Halfway up a robot's pole sits a round speakerphone. Two half-housings, split down the middle, hold it; this is the right one.

- Pole: 25 mm. An 8 mm hole in its right wall, 70 above the speaker's centre, fixes height and direction.
- Speakerphone: 120 across and 33 thick, with a rounded rim, 195 g. Its back is 23 ahead of the pole's axis and has two 10 x 1.5 feet, 28 above and below centre.
- A plug enters the centre of its back, and the lead goes straight into the pole through a bush with a 14 mm flange.
- The left half brings four M3 x 12 screws, 17.5 ahead of and behind the axis, 42 above and below centre.
- Visitors will knock and twist it. Keys and grille stay free.
- 400 a year.

Knocks try to twist the housing round the pole, and friction alone may not hold. A printed peg, 7.5 across, therefore enters the pole's hole, and four screws clamp the halves on. The split face stops 0.4 short of the middle, so the screws grip the pole before the halves touch.

The part is PETG, printed with the split face on the bed. M3 inserts sit in that face. It needs supports: the peg's end starts in the air 10 mm above the bed, and the ear's lip about 51 mm above it.

A dish, 2.4 thick, backs the speaker, with pockets for its feet, which stop it turning. At the side an ear, 42 high, reaches round the rim. Its lip comes 4 mm inside the speaker's widest line, so the speaker is trapped once the halves close, while its front stays open. Behind the dish the body tapers into the pole over 180 mm. It is hollow round the middle, with a 14 mm way for plug and bush.

CAD program (CadQuery, mm):

```python
"""Right speaker cradle."""

import math
import cadquery as cq

INSERT_L = {2: 4, 2.5: 4, 3: 6, 4: 8, 5: 8}
TUBE_D = 25
TUBE_WALL = 1.5
TUBE_BORE = 25.1
PEG = 7.5
SPEAKER_D, SPEAKER_T, SPEAKER_BACK, DISH_T, DISH_H = 120, 33, -23, 2.5, 9
SPEAKER_FOOT, SPEAKER_FEET = (10, 1.5), (-28, 28)  # its rubber feet clock it
EAR_D, EAR_H, EAR_LIP, CLAMP_GAP = 134, 42, 4, 0.8
POD_ROWS = [(-94, 15.5, -15.5, 15.5, 2), (-80, 18, -20, 19, 2), (-62, 27, -32, 24, 2.2), (-44, 31, -33, 26, 2.4), (0, 25, -26, 25, 2.4),
            (44, 26, -25, 25, 2.4), (64, 22, -18, 22, 2.2), (86, 15.5, -15.5, 15.5, 2)]  # along, half width, front, rear, fullness
POD_ROOM = [(-34, 26, -19, 22, 2.4), (0, 22, -19, 22, 2.4), (34, 22, -19, 22, 2.4)]
POD_SCREWS = [(y, z) for y in (-17.5, 17.5) for z in (-42, 42)]
POD_PEG = 70
POD_LEAD_HOLE = 11


def insert_holes(m, points, x):
    """Seats of heat-set inserts, with room for the melt under them."""
    r, lead_in = (m + 1) / 2, 0.3
    seats = cq.Workplane("YZ", origin=(x, 0, 0)).pushPoints(points)
    cone = cq.Solid.makeCone(r + lead_in, r, lead_in, cq.Vector(0, 0, 0), cq.Vector(0, 0, -1))
    holes = seats.circle(r).extrude(-(INSERT_L[m] + 1.5))
    return holes.union(seats.eachpoint(lambda loc: cone.moved(loc), useLocalCoordinates=True))


def polar(r, degrees, about=(0, 0)):
    return about[0] + r * math.cos(math.radians(degrees)), about[1] + r * math.sin(math.radians(degrees))


def flowing(rows, count=16):
    """Sections at even steps along z, on curves through the rows that never overshoot them."""
    rates = [[(v - u) / (b[0] - a[0]) for u, v in zip(a, b)] for a, b in zip(rows, rows[1:])]
    slopes = [rates[0], *([2 * p * q / (p + q) if p * q > 0 else 0 for p, q in zip(a, b)] for a, b in zip(rates, rates[1:])), rates[-1]]
    sections = []
    for i in range(count):
        z = rows[0][0] + (rows[-1][0] - rows[0][0]) * i / (count - 1)
        k = max(j for j in range(len(rows) - 1) if rows[j][0] <= z)
        h = rows[k + 1][0] - rows[k][0]
        t = (z - rows[k][0]) / h
        _, half, front, rear, full = [(1 + 2 * t) * (1 - t) ** 2 * a + t * (1 - t) ** 2 * h * p + t * t * (3 - 2 * t) * b + t * t * (t - 1) * h * q
                                      for a, b, p, q in zip(rows[k], rows[k + 1], slopes[k], slopes[k + 1])]
        points = []
        for c, s in (polar(1, 15 * n) for n in range(24)):
            reach = (abs(c) ** full + abs(s) ** full) ** (-1 / full)
            points.append(cq.Vector(half * c * reach, (front + rear) / 2 + (rear - front) / 2 * s * reach, z))
        edge = cq.Edge.makeSpline(points, periodic=True, parameters=list(range(25)))
        sections.append(cq.Wire.assembleEdges([edge]))
    return cq.Workplane(obj=cq.Solid.makeLoft(sections))


def speaker_body(grow=0):
    """The speakerphone's outside, its back on z = 0."""
    r = SPEAKER_D / 2 + grow
    return (
        cq.Workplane("XZ")
        .moveTo(0, -grow)
        .lineTo(r - 14, -grow)
        .threePointArc((r, SPEAKER_T / 2), (r - 14, SPEAKER_T + grow))
        .lineTo(0, SPEAKER_T + grow)
        .close()
        .revolve(360, (0, 0, 0), (0, 1, 0))
    )


def on_front(part):
    """Turns a part's z to the front and puts its origin at the speaker's back."""
    return part.rotate((0, 0, 0), (1, 0, 0), 90).translate((0, SPEAKER_BACK, 0))


def pod_skin():
    dish = speaker_body(DISH_T).intersect(cq.Workplane("XY").cylinder(2 * DISH_H, SPEAKER_D / 2))

    lip = SPEAKER_D / 2 - EAR_LIP
    ears = (
        cq.Workplane("XZ")
        .polyline([(0, 1), (EAR_D / 2 - 12, 1), (EAR_D / 2, 13), (EAR_D / 2, 23), (EAR_D / 2 - 7, 29), (lip, 29), (lip, 20), (0, 20)])
        .close()
        .revolve(360, (0, 0, 0), (0, 1, 0))
        .intersect(cq.Workplane("XY").box(2 * EAR_D, EAR_H, 99))
    )

    feet = (
        cq.Workplane("XZ", origin=(0, SPEAKER_BACK, 0))
        .pushPoints([(0, z) for z in SPEAKER_FEET])
        .circle((SPEAKER_FOOT[0] + 0.3) / 2)
        .extrude(-(SPEAKER_FOOT[1] + 0.3))
    )
    tube = cq.Workplane("XY", origin=(0, 0, -100)).circle(TUBE_BORE / 2).extrude(200)
    lead_hole = cq.Workplane("XZ").circle((POD_LEAD_HOLE + 3) / 2).extrude(-SPEAKER_BACK + 1)

    return (
        flowing(POD_ROWS)
        .union(on_front(ears))
        .union(on_front(dish))
        .cut(on_front(speaker_body(0.1)))
        .cut(feet)
        .cut(flowing(POD_ROOM, 5))
        .cut(tube)
        .cut(lead_hole)
    )


def clamp_half(skin, screws, peg):
    """The half of a housing that has the inserts and a peg that clocks it; its screws draw it onto the tube."""
    other_side = cq.Workplane("XY", origin=(-CLAMP_GAP / 2, 0, 0)).box(100, 200, 200, centered=(False, True, True))
    boss = cq.Workplane("YZ", origin=(-TUBE_D / 2 - 0.5, 0, peg)).circle(PEG / 2).extrude(TUBE_WALL + 1)
    return skin.cut(other_side).cut(insert_holes(3, screws, -CLAMP_GAP / 2)).union(boss)


result = clamp_half(pod_skin(), POD_SCREWS, POD_PEG)
```
